Falling chips and dropped screws must be kept off the screw and rails of a linear axis by a fixed cover, 535 mm long, that its moving table can pass. Heights are from the machine bed: the cover rests on two supports, 66 wide and topped at 63.5, one under its first 82 mm and one under its last 16. The first has an opening 42 wide in its top, over its first 58 mm. It is slid in from the far end, over the table's deck at 62. The table leaves it a slot from 41.3 to 45.3 each side of the middle, down to 49, and under an arch from 70.5 at the sides to 72.5; the walls of the axis's base end at 54, within 36.5 of the middle. M3 screws hold each end, 16 either side of the middle at 66.5. It carries only its own weight, and 1,000 a year are wanted.

The slot in the table fixes a constant channel shape, so the cover is an extrusion in 6063-T6, milled to length and anodised. It is 88 wide with a 1.5 wall, which leaves 1.2 to 1.3 on either side of each skirt. The skirts end at 53, 1 mm below the tops of the base's walls, so chips drop outside. The crown at 71 stays 1.5 under the table's arch.

Two ribs inside do two jobs. Their lower edges at 63.5 rest on the supports, on the first one only over the 24 mm past its opening, and pass 1.5 above the table's deck. Each also holds a screw port at core size, tapped M3 at both ends, so no core holes have to be drilled. A 1.3 slit opens each port downward, so the die needs no core for it.

When it is slid in, the cover can sag onto the deck and must then climb 1.5 onto the first support. The table is run up to that support beforehand, as the cover's near end hangs lower the farther it reaches past the deck. The ribs' near ends are cut at 30 degrees, 2 mm high, to ride up. A third, thinner rib runs along the middle.

CAD program (CadQuery, mm):

```python
"""Cover."""

from math import radians, tan
import cadquery as cq

LENGTH = 545
LEAD_IN = 0.5


def both(x, *others):
    """A left and a right place for each of the other coordinates."""
    return [(side * x, other) for other in others for side in (-1, 1)]


FLANGE_T = 10
BASE_L = LENGTH - FLANGE_T
SUPPORT_X = 33
SUPPORT_Z = 63.5
DIE_R = 0.5
COVER_L = BASE_L
COVER_W, COVER_T, COVER_LOW_Z, COVER_EDGE_Z, COVER_CROWN_Z = 88, 1.5, 53, 67, 71
COVER_PORTS, PORT_RIB_W, PORT_SLIT = both(16, 66.5), 6, 1.3
COVER_TAP_D, COVER_TAP_PITCH, COVER_TAP_THREAD = 3, 0.5, 11
MIDDLE_RIB_W, MIDDLE_RIB_Z = 2.5, 66.5
NOSE_RISE, NOSE_ANGLE = 2, 30  # the port ribs' noses ride up from the table's deck onto the first support
NOSE_RUN = NOSE_RISE / tan(radians(NOSE_ANGLE))


def bore(d, depth, mouth):
    """A flat-bottomed hole along +y from y = 0, with a chamfered mouth."""
    return (
        cq.Workplane("XY")
        .polyline([(0, 0), (d / 2 + mouth, 0), (d / 2, mouth), (d / 2, depth), (0, depth)])
        .close()
        .revolve(360, (0, 0), (0, 1))
    )


def cover_profile():
    """A crowned channel with a middle rib; two ribs with screw ports rest on the supports."""
    half, port_z = COVER_W / 2, COVER_PORTS[0][1]
    inner, inner_edge = half - COVER_T, COVER_EDGE_Z - COVER_T + 0.25
    channel = (
        cq.Workplane("XZ")
        .moveTo(-half, COVER_LOW_Z)
        .lineTo(-half, COVER_EDGE_Z)
        .threePointArc((0, COVER_CROWN_Z), (half, COVER_EDGE_Z))
        .lineTo(half, COVER_LOW_Z)
        .lineTo(inner, COVER_LOW_Z)
        .lineTo(inner, inner_edge)
        .threePointArc((0, COVER_CROWN_Z - COVER_T), (-inner, inner_edge))
        .lineTo(-inner, COVER_LOW_Z)
        .close()
        .extrude(-COVER_L)
    )
    channel = channel.edges("|Y").edges("<X or >X").edges(">Z").fillet(1)
    channel = channel.edges("|Y and <Z").fillet(0.5)

    middle_rib_h = COVER_CROWN_Z - COVER_T / 2 - MIDDLE_RIB_Z
    middle_rib = (
        cq.Workplane("XZ")
        .center(0, MIDDLE_RIB_Z + middle_rib_h / 2)
        .rect(MIDDLE_RIB_W, middle_rib_h)
        .extrude(-COVER_L)
        .edges("|Y")
        .fillet(DIE_R)
    )
    port_ribs = (
        cq.Workplane("XZ")
        .pushPoints(COVER_PORTS)
        .rect(PORT_RIB_W, 2 * (port_z - SUPPORT_Z))
        .extrude(-COVER_L)
        .edges("|Y")
        .fillet(0.5)
    )
    ports = (
        cq.Workplane("XZ")
        .pushPoints(COVER_PORTS)
        .circle((COVER_TAP_D - COVER_TAP_PITCH) / 2)
        .extrude(-COVER_L)
    )
    slits = (
        cq.Workplane("XZ")
        .pushPoints([(x, (z + SUPPORT_Z) / 2) for x, z in COVER_PORTS])
        .rect(PORT_SLIT, port_z - SUPPORT_Z)
        .extrude(-COVER_L)
    )
    return channel.union(middle_rib).union(port_ribs).cut(ports).cut(slits)


nose = (
    cq.Workplane("YZ")
    .polyline([(0, SUPPORT_Z), (NOSE_RUN, SUPPORT_Z), (0, SUPPORT_Z + NOSE_RISE)])
    .close()
    .extrude(SUPPORT_X, both=True)
)
cover = cover_profile().cut(nose)

front_bore = bore(COVER_TAP_D, COVER_TAP_THREAD, LEAD_IN)
rear_bore = front_bore.mirror("XZ")
for x, z in COVER_PORTS:
    cover = cover.cut(front_bore.translate((x, 0, z)))
    cover = cover.cut(rear_bore.translate((x, COVER_L, z)))

result = cover
```
